A robotic mower has three indicator lamps under its control deck. This part covers the hole above them, so that the user sees the lamps when lit and little else when they are off.

Datum: the centre of the hole, on the floor of the recess round it.
- The hole is 13.3 x 58 mm.
- The recess is flat and 0.8 mm deep. A key film 0.2 mm thick lies in it, with an opening of 17.8 x 62.8 mm and 4.4 mm corners, whose centre lies 0.3 mm from the hole's, across its width and toward the keys. The part has to lie in that opening and stay below the deck.
- The lamps' board is 9 mm below.
- It must keep out a hose jet (IPX5, about 1.4 N) and stand sun and fingertips.
- 30,000 a year.

The part has to pass light, close a hole against water and stay within 0.8 mm. A flat piece of smoked polycarbonate film does all three. The tint hides the board 9 mm below, and polycarbonate takes a fingertip without cracking. Plain polycarbonate yellows and turns brittle in the sun, so the film must be a UV-stabilised grade for outdoor use.

It is 0.5 mm thick, which leaves 0.3 mm to the deck for the adhesive and for protection from scuffs. The plan is 17 x 62 mm. That leaves 0.4 mm to the key film all round, and a land of 1.6 to 2.2 mm round the hole for a continuous ring of adhesive, which is the seal. The corners have a 4 mm radius, so the gap to the film's corners stays even and no sharp corner starts to peel.

With no forming at all, die cutting from sheet is enough.

The part in build123d (millimetres):

```python
"""Window. The origin is the centre of the key film, on the floor of the recess; the centre of the hole is at x = -11.3."""

import math
from build123d import *

KEYPAD_X = -62
WINDOW_X = -73
WINDOW_SIZE = (17, 62)
UP = Vector(0, 0, 1)


def mitre(a, b):
    return (a + b) / (1 + a.dot(b))


def outline(points, radius, grow=0.0, z=0.0, on=Plane.XY):
    """A polygon (anticlockwise) with rounded corners, grown outward."""
    points, arcs, corners = [Vector(*p, z) for p in points], [], []
    for a, b, c in zip(points[-1:] + points[:-1], points, points[1:] + points[:1]):
        n, m = (b - a).cross(UP).normalized(), (c - b).cross(UP).normalized()
        r = math.copysign(radius, n.cross(m).Z)
        corners.append(on.from_local_coords(b + mitre(n, m) * grow))
        arcs.append([on.from_local_coords(b - mitre(n, m) * r + way * (r + grow)) for way in (n, (n + m).normalized(), m)])
    if not radius:
        return Wire.make_polygon(corners)
    return Wire([edge for arc, after in zip(arcs, arcs[1:] + arcs[:1]) for edge in (Edge.make_three_point_arc(*arc), Edge.make_line(arc[2], after[0]))])


def oblong(x0, x1, width, y=0.0):
    return [(x0, y - width / 2), (x1, y - width / 2), (x1, y + width / 2), (x0, y + width / 2)]


def peg(d, z0, z1, at=(0, 0), draft=0.6):
    """A round boss or core pin that is d across at z0 and narrows toward z1."""
    h = abs(z1 - z0)
    plane = Plane((at[0], at[1], z0), x_dir=(1, 0, 0), z_dir=(0, 0, z1 - z0))
    return Solid.make_cone(d / 2, d / 2 - h * math.tan(math.radians(draft)), h, plane) if draft else Solid.make_cylinder(d / 2, h, plane)


def rod(d, z0, z1, at=(0, 0)):
    return peg(d, z0, z1, at, 0)


def centred(size, x=0.0):
    return oblong(x - size[0] / 2, x + size[0] / 2, size[1])


WINDOW_T = 0.5
KEYPAD_WINDOW = centred(WINDOW_SIZE, WINDOW_X - KEYPAD_X)
points = KEYPAD_WINDOW
radius = 4
thickness = WINDOW_T
holes = ()
d = 3.2

with BuildPart() as plate:
    extrude(Face(outline(points, radius)), thickness, dir=UP)
    if holes:
        add([rod(d, -1, thickness + 1, at) for at in holes], mode=Mode.SUBTRACT)

result = plate.part
```
